Lab staff work a pipette controller all day with two finger triggers. This is the piece the finger pushes. Distances run forward from the valve's stop face, on the trigger's axis, at rest.
- Travel 5 mm back, ending on the stop face, which reaches 6.2 mm from the axis.
- Valve stem: 2.5 mm shank, 6 mm long, in front of a 2.97 mm shoulder at 11. It moves with this part.
- Return spring: 9.5 mm outside, 8.3 mm inside, from 0 to 14; 3.75 N at rest, 5 N at full travel.
- Housing: 13.4 mm opening in a front wall about 12 mm ahead. The finger must stay clear of the wall.
- Switch: 2.4 mm plunger, 8.2 mm to one side. Its tip is at 4.8 for the upper trigger and 1.5 for the lower, to be met after 0.2 and 3.5 mm.
- Squeezed with 30 N; wiped with 70% ethanol.
- Make 60,000 a year, the same for both triggers.

Polypropylene withstands the daily ethanol, and the cap moulds in a straight pull because it has no undercuts.

The body is 13 mm across at the back, 0.2 mm a side inside the opening. It is 22.5 mm long, so its face still stands about 10 mm out of the housing at full travel. A dish 0.8 mm deep and a 1 mm rounded edge receive the finger.

The switch plunger begins 7 mm from the axis, beyond the 6.5 mm radius of the body. An 18.5 mm collar reaches it. As the collar is round, the cap works at any angle, and one shape serves both triggers. The collar's rear face also meets the valve's stop.

Inside, a central boss takes the stem's shank in a 2.42 mm hole, a press fit of 0.08 mm. Four ribs tie the boss to the 1.3 mm wall, and their ends seat the spring 14 mm from the stop face.

The part in build123d (millimetres):

```python
"""Trigger cap. z runs back from the finger end, which at rest is 27.5 mm ahead of the valve's stop face.
STEM_SHOULDER is measured back from the stop face, so it is negative."""

from build123d import *

ADD, CUT = Mode.ADD, Mode.SUBTRACT
CAP_D = 13
STROKE, CAP_L, CAP_COLLAR, CAP_FLANGE = 5, 22.5, 18.5, 1.5
CAP_BORE, CAP_BOSS, SHANK_D, SHANK_L = 10.4, 5, 2.5, 6
SPRING_L = 14
STEM_SHOULDER = -11


def turned(profile, place=Location(), mode=ADD):
    """Revolves (diameter, height) points about the z axis of a place."""
    with BuildPart() as part:
        with BuildSketch(Plane.XZ):
            Polygon(*[(d / 2, z) for d, z in profile], align=None)
        revolve(axis=Axis.Z)
    add(place * part.part, mode=mode)


boss, seat = CAP_L + STROKE + STEM_SHOULDER, CAP_L + STROKE - SPRING_L
with BuildPart() as cap:
    turned([(0, 0), (CAP_D - 0.4, 0), (CAP_D, CAP_L - CAP_FLANGE), (CAP_COLLAR, CAP_L - CAP_FLANGE), (CAP_COLLAR, CAP_L), (CAP_BORE, CAP_L),
            (CAP_BORE - 0.4, 2.2), (CAP_BOSS + 0.1, 2.2), (CAP_BOSS - 0.25, boss), (SHANK_D + 0.1, boss), (SHANK_D - 0.08, boss - 0.5),
            (SHANK_D - 0.08, boss - SHANK_L + 0.25), (SHANK_D - 0.8, boss - SHANK_L - 0.1), (SHANK_D - 1, 2.6), (0, 2.6)])
    fillet(cap.edges().group_by(Axis.Z)[0], 1)
    with Locations((0, 0, 0.8 - 16)):
        Sphere(16, mode=CUT)  # finger dish
    with BuildSketch(Plane.XY.offset(2)):
        with PolarLocations((CAP_BORE + CAP_BOSS) / 4, 4):
            Rectangle(3.4, 1.1)
    extrude(amount=seat - 2, taper=0.6)  # spring seat

result = cap.part
```
